Please design a guide screw for a conveyor's sliding adjustment. An aluminium block slides in a channel rail. A knob clamps it against the outer wall; your screw sits in the block's opposite face and runs in a slot in the inner wall, so that the block stays level.

The slot is 10 mm wide and the wall 2 mm thick. With the knob tight, the block's face is 0.4 mm from the inside of that wall. The block has an M8 thread, and the knob's screw, coming from the other end, leaves 19 mm of it free.

The screw must stay tight in the block and never clamp the rail. It is fitted from outside the rail with a spanner. Allow for the whole laden conveyor, 100 N, across its axis. The machine is wiped down daily. Each has two, so 1600 a year.

An ordinary screw would pull the rail's wall against the block and lock the slide. This one has a shoulder that seats on the block instead. From the block's face to the head it measures 2.8 mm, while gap and wall take 2.4 mm, so the head stays 0.4 mm clear of the rail.

The shoulder is 9.6 mm in diameter and runs in the 10 mm slot with 0.4 mm of play. The M8 thread ends in a neck 6.2 mm in diameter and 2.5 mm long; without it the thread's run-out would keep the shoulder off the block. The screw goes 10 mm deep, well short of the knob's. Tightening alone wouldn't hold it: at 100 MPa so short a neck stretches by only 100 / 210,000 × 2.5 mm = 0.001 mm, and a little settling of the seat would let it work loose. So it is fitted with medium-strength threadlocker on its thread and tightened to 5 N m, which pulls the neck with about 3 kN, or those 100 MPa. The 25 N m usual for M8 would give some 500 MPa, more than this steel bears. Across the neck, 100 N gives 100 / 30 mm² = 3 MPa in shear. Bending counts for more: the rail's wall pushes up to 4.9 mm from the thread, and 490 N mm / 23 mm³ = 21 MPa, still little for steel.

It is turned from 13 mm hexagon bar, so the head needs no milling and fits the usual M8 spanner. Free-cutting steel suits a small turned part at 1600 a year, and zinc plating protects it from the damp.

The part in FreeCAD (millimetres):

```python
"""Rail guide screw. M8; its shoulder runs in the rail's inner slot."""

import math

import FreeCAD as App
import Part
from FreeCAD import Vector

RAIL_T = 2
RAIL_SLOT_W = 10


def hexagon(z, flats):
    r = flats / 2 / math.cos(math.pi / 6)
    corners = [Vector(r * math.cos(math.radians(a)), r * math.sin(math.radians(a)), z) for a in range(0, 360, 60)]
    return Part.Face(Part.makePolygon([*corners, corners[0]]))


lead = 0.9

tip = Part.makeCone(8 / 2 - lead, 8 / 2, lead, Vector(0, 0, -10))
thread = Part.makeCylinder(8 / 2, 7.5 - lead, Vector(0, 0, -10 + lead))
neck = Part.makeCylinder(6.2 / 2, 2.5, Vector(0, 0, -2.5))  # tighten to 5 N m only, with medium-strength threadlocker on the thread
shoulder = Part.makeCylinder((RAIL_SLOT_W - 0.4) / 2, RAIL_T + 2)
head = hexagon(RAIL_T + 0.8, 13).extrude(Vector(0, 0, 5))

result = tip.multiFuse([thread, neck, shoulder, head]).removeSplitter()
Part.show(result)
```
